We need a closure for the open end of a worm gear's bore, to keep grease in and hose water out. The bore is 35 mm H7. A tapped M6 hole enters it radially; call its axis z = 0. The bore's mouth is 6 mm outward from there, and a retaining ring lies 10.5 mm inward. The worm's 17 mm stainless journal passes through the middle at up to 200 rpm. It carries an O-ring, 14 × 1.8 mm, in a groove of 14 mm root diameter at z = 0, and this ring needs a smooth bore to run in. The worm's bearings take all thrust, so the closure carries only its own seals. It must come out with hand tools for bearing changes. Outdoors, wet. 400 a year.

This is a plain ring with two jobs: seal the shaft inside and the bore outside. It is turned from phosphor bronze, which doesn't gall if the stainless journal touches it.

The inner bore is 17.12 mm. It leaves the shaft's 1.8 mm O-ring (17.12 − 14) / 2 = 1.56 mm, a squeeze of 13%, light enough for a turning seal. The outside is 34.95 mm, a sliding fit in the housing.

A groove 6.1 mm wide lies under the M6 hole. A set screw in it holds the plug endways, and backing the screw out frees it. A second groove, 5.8 mm further in, takes a 2 mm O-ring, squeezed to 1.5 mm because it doesn't move.

The plug runs from 5 mm outside the screw to 9 mm inside it, so it stays 1 mm within the mouth and 1.5 mm clear of the retaining ring. Chamfers of 0.5 mm ease it in.

The plug must come out with hand tools. With the set screw backed out, its O-rings still grip it, and its outer face lies 1 mm inside the mouth, where a plain face would leave nothing to pull on. So that face has two M4 holes, opposite each other on a 24.5 mm circle, with 6 mm of thread. They are blind, 8.4 mm deep with the drill's point, so they open no leak, and they leave walls of about 1.7 mm to the bore and to the set screw's groove. Two screws in them draw the plug out. With these holes the angle matters: the plug goes in with both a quarter turn from the set screw, whose tip could dent the wall over a hole and spoil its thread.

The part in CadQuery (millimetres):

```python
"""Worm plug. It closes the worm's bore round the shaft's seal, and carries no thrust. Its set screw is at z = 0."""

import cadquery as cq

EDGE = 0.5  # broken edges and lead-ins
THIN_GROOVE_W = 2.8
WORM_JOURNAL_D = 17
WORM_BEARING_D = 35
PLUG_GROOVE_D = 32
PLUG_GROOVE_W = 6.1
PLUG_ENDS, PLUG_SEAL_Z = (-5, 9), 5.8  # from its set screw
PULL_PCD, PULL_D, PULL_L = 24.5, 4, 6  # two M4 threads, for the screws that draw the plug out
PULL_DRILL_D, PULL_DRILL_L = 3.3, 7.4  # their tap drill, whose point goes 1 mm deeper


def groove(root, outside, middle, width):
    return (
        cq.Workplane("XY", origin=(0, 0, middle - width / 2))
        .circle((outside + 1) / 2)
        .circle(root / 2)
        .extrude(width)
    )


outside, bore, (outer, inner) = WORM_BEARING_D - 0.05, WORM_JOURNAL_D + 0.12, PLUG_ENDS
pull_hole = (
    cq.Workplane("XZ")
    .polyline([
        (0, 0),
        (PULL_D / 2, 0),
        (PULL_D / 2, PULL_L),
        (PULL_DRILL_D / 2, PULL_L),
        (PULL_DRILL_D / 2, PULL_DRILL_L),
        (0, PULL_DRILL_L + 1),
    ])
    .close()
    .revolve(360, (0, 0, 0), (0, 1, 0))
)

plug = (
    cq.Workplane("XY", origin=(0, 0, outer))
    .circle(outside / 2)
    .circle(bore / 2)
    .extrude(inner - outer)
    .edges("%CIRCLE")
    .chamfer(EDGE)
    .cut(groove(PLUG_GROOVE_D, outside, 0, PLUG_GROOVE_W))
    .cut(groove(PLUG_GROOVE_D, outside, PLUG_SEAL_Z, THIN_GROOVE_W))
    # the set screw stands on +x, a quarter turn from both holes
    .cut(pull_hole.translate((0, -PULL_PCD / 2, outer)))
    .cut(pull_hole.translate((0, PULL_PCD / 2, outer)))
)

result = plug
```
